Two legs form the mast that joins a mounted mower to the tractor's top link. Each also forms the outer cheek of a lower hitch point. Heights are from the lower pin's axis, sideways sizes from the machine's middle plane.

- Lower pin: 28 mm, through the leg; the leg's inner face lies at 376.5 mm.
- A 70 mm box arm, falling forward at 17 degrees, is welded to that face; its middle passes about 92 mm below the pin.
- Top pin: 25.4 mm, at 610 mm; inner face at 38.5 mm.
- An M16 bolt at 515 mm holds the stays that tie the mast back.
- The PTO shaft runs through the middle at 229 mm; keep 150 mm clear all round it.
- The top link pulls forward with 5,400 N on the pair.

Outdoors, with mud. 800 legs a year.

The leg has to go from 376.5 mm out at the hitch pin to 38.5 mm at the top pin, round the PTO shaft. One flat bar bent twice does this without a joint. I use S235, 60 × 15 mm, laser cut and bent on the brake with a 25 mm inside radius.

The bar stands with its 60 mm width fore and aft, in line with the top link's pull. Each leg takes 2,700 N, 95 mm above the stay bolt. At the section through that bolt's hole this gives 256,500 Nmm / 8,795 mm³ = 29 MPa.

The middle run leans 41 degrees and passes 169 mm from the PTO shaft's axis. The ends are straight, so the pins pass square through them. The foot runs 150 mm below the hitch pin, to give the arm's side a face to be welded to.

Holes are 26, 17 and 29 mm, which leaves play for paint and for bending errors. The ends' corners are rounded to 15 mm.

CAD program (CadQuery, mm):

```python
"""Mast leg.

X runs down from the leg's top end, 642 mm above the lower pin's axis.
Z runs outward from the middle of the bar's thickness at the top, 46 mm from the machine's middle plane.
The heights among the constants are from the ground, 495 mm below the lower pin's axis; only MAST_H is from that axis.
"""

from math import radians, tan
import cadquery as cq

CLEAR = {8: 9, 10: 11, 12: 13.5, 16: 17}  # ISO 273 clearance holes
HITCH_SPAN = 683
MAST_H = 610
HITCH_PIN = 28
TOP_PIN_Z = 1105
CROSS_Z = 1010
HITCH_Z = TOP_PIN_Z - MAST_H
ARM_BOX = 70
LEG_W, LEG_T, LEG_BEND, LEG_TOP, LEG_KNEE, LEG_FOOT, LEG_LEAN, CLEVIS_GAP = 60, 15, 25, 1137, 940, 345, 41, 77
LEG_OUT = (HITCH_SPAN + ARM_BOX - CLEVIS_GAP) / 2
LEG_LINE = [(0, 0), (LEG_TOP - LEG_KNEE, 0), (LEG_TOP - LEG_KNEE + LEG_OUT / tan(radians(LEG_LEAN)), LEG_OUT), (LEG_TOP - LEG_FOOT, LEG_OUT)]
LEG_HOLES = [(LEG_TOP - TOP_PIN_Z, 26), (LEG_TOP - CROSS_Z, CLEAR[16]), (LEG_TOP - HITCH_Z, HITCH_PIN + 1)]

# Section of the sheet about its middle line, with mitred corners
start, knee, ankle, end = LEG_LINE
half = LEG_T / 2
miter = half * tan(radians(LEG_LEAN / 2))
upper = [
    (start[0], start[1] + half),
    (knee[0] - miter, knee[1] + half),
    (ankle[0] - miter, ankle[1] + half),
    (end[0], end[1] + half),
]
lower = [
    (start[0], start[1] - half),
    (knee[0] + miter, knee[1] - half),
    (ankle[0] + miter, ankle[1] - half),
    (end[0], end[1] - half),
]

part = (
    cq.Workplane("XZ", origin=(0, LEG_W / 2, 0))
    .polyline(upper + lower[::-1])
    .close()
    .extrude(LEG_W)
)

# Bends, with the inside radius on the hollow side of each corner
bends = [
    (upper[1], LEG_BEND),
    (lower[1], LEG_BEND + LEG_T),
    (upper[2], LEG_BEND + LEG_T),
    (lower[2], LEG_BEND),
]
for (x, z), radius in bends:
    part = part.edges(cq.selectors.NearestToPointSelector((x, 0, z))).fillet(radius)

# Rounded ends
part = part.edges("|Z").fillet(LEG_W / 4)

for x, d in LEG_HOLES:
    part = part.cut(cq.Workplane("XY").center(x, 0).circle(d / 2).extrude(LEG_OUT + LEG_T, both=True))

result = part
```
